Four screws hold the lower skirt of an indoor robot, and their heads should lie deep out of sight. This part sits behind each hole in the skirt and takes the screw's head.

- The skirt is formed ABS, 3 mm thick, with a level 10 mm hole. Its wall leans about 16 degrees from upright there.
- The screw is an M4 button head, 7.6 mm across and 12 mm long under the head. It runs level into a tapped steel plate.
- The plate's flat edge lies 16.3 mm behind the skirt's outer face, measured along the screw. The plate is 7.9 mm thick.
- The screw needs at least 8 mm of thread.
- The skirt's weight rests elsewhere; this part only takes the screw's clamping.
- The part must stay on the skirt when it is removed.
- 600 a year.

The part fills the space between the skirt's inner face and the plate's edge. That is 13 mm along the screw, once the leaning 3 mm wall and its glue line are taken off.

One end is square and bears on the plate. The other is cut at the wall's angle, so it sits flat on the leaning skirt and can be bonded there. That slanted end costs nothing on a printer, and 600 small pieces a year don't earn a mould. It is printed solid in ABS, the skirt's own material, which bonds well.

The bore is 10 mm like the skirt's hole, and leaves room round the 7.6 mm head. With an outside of 15 mm the wall is 2.5. A floor of 3 mm, with a 4.5 mm hole, takes the clamping and leaves 9 mm of the screw for the plate.

The model, in CadQuery:

```python
"""Screw cup. Bonded behind a skirt hole, so that the screw lies deep.

Drawn standing on its square end, which meets the plate at z = 0: z runs outward along the screw, and x points down on the robot."""

import math
import cadquery as cq

T79 = 7.94
SEAM = 1.6
CLEAR = {2.5: 2.9, 3: 3.4, 4: 4.5, 5: 5.5, 6: 6.6}  # clearance holes, ISO 273
CASTER_H = 73
PLATE_Z = CASTER_H
CREASE_Z = 105
SKIRT_Z = 36
TAIL = 35  # the skirt's rear half is longer
SKIRT_ROWS = [(0, 219, 219, 254, 254, 2.6, TAIL), (21, 215, 215, 248, 248, 2.7, TAIL), (41, 210, 210, 241, 241, 2.8, TAIL), (57, 205, 205, 234, 234, 2.9, TAIL),
              (CREASE_Z - SEAM - SKIRT_Z, 198, 198, 227, 227, 3, TAIL)]
CUP_X, CUP_D, CUP_L, CUP_BORE, CUP_FLOOR = 87, 15, 13, 10, 3
CUP_Z = PLATE_Z + T79 / 2


def blend(guides, u, v):
    """A point of the fair surface that closed guide outlines span: u runs round them, v from the first (0) to the last (1)."""
    weights = lambda t: [(1 - t) ** 3 / 6, (3 * t**3 - 6 * t**2 + 4) / 6, (-3 * t**3 + 3 * t**2 + 3 * t + 1) / 6, t**3 / 6]
    i, spans = math.floor(u), len(guides) - 1
    k = min(max(math.floor(v * spans), 0), spans - 1)
    across = lambda g: [sum(w * g[(i + j - 1) % len(g)][c] for j, w in enumerate(weights(u - i))) for c in range(3)]
    rows = [across(guides[min(max(k + j - 1, 0), spans)]) for j in range(4)]
    if k == 0:
        rows[0] = [2 * a - b for a, b in zip(rows[1], rows[2])]
    if k == spans - 1:
        rows[3] = [2 * a - b for a, b in zip(rows[2], rows[1])]
    return cq.Vector(*[sum(w * row[c] for w, row in zip(weights(v * spans - k), rows)) for c in range(3)])


def slopes(guides, u, v, step=0.002):
    """How that point moves with u and with v."""
    return [(blend(guides, u + du, v + dv) - blend(guides, u - du, v - dv)) * (1 / (2 * step)) for du, dv in ((step, 0), (0, step))]


def both_sides(half):
    """A closed guide outline from its right half."""
    return tuple(half + [(-x, y, z) for x, y, z in half[-2:0:-1]])


def base_guides(rows):
    """Level outlines of a base shell, flattened at the sides by their facets."""
    guides = []
    for z, half, facet, front, rear, fullness, tail in rows:
        turns = [math.radians(-90 + 9 * k) for k in range(21)]
        reach = [(abs(math.cos(t)) ** fullness + abs(math.sin(t)) ** fullness) ** (-1 / fullness) for t in turns]
        guides.append(both_sides([(min(half * r * math.cos(t), facet), (rear - front) / 2 + ((rear + front) / 2 + tail * (t > 0)) * r * math.sin(t), z)
                                  for t, r in zip(turns, reach)]))
    return tuple(guides)


def spot(guides, x, z, side=-1):
    """Point and outward normal of a base shell at x and z, on its front (-1) or rear (1)."""
    u, v = (side > 0) * len(guides[0]) / 2, 0.5
    for _ in range(8):
        p, (across, along) = blend(guides, u, v), slopes(guides, u, v)
        v += (z - p.z) / along.z
        u += (x - p.x) / across.x
    return p, across.cross(along).normalized()


SKIRT_GUIDES = base_guides(SKIRT_ROWS)
CUP_SLOPE = math.asin(spot(SKIRT_GUIDES, -CUP_X, CREASE_Z - SEAM - CUP_Z)[1].z)

# everything above the sloping end
rise = CUP_D * math.tan(CUP_SLOPE)
above = (
    cq.Workplane("XZ")
    .polyline([(-CUP_D, CUP_L + rise), (CUP_D, CUP_L - rise), (CUP_D, 3 * CUP_L), (-CUP_D, 3 * CUP_L)])
    .close()
    .extrude(CUP_D, both=True)
)

cup = (
    cq.Workplane("XY")
    .circle(CUP_D / 2)
    .extrude(2 * CUP_L)
    .faces(">Z")
    .workplane()
    .cboreHole(CLEAR[4], CUP_BORE, 2 * CUP_L - CUP_FLOOR)
    .cut(above)
)

result = cup
```
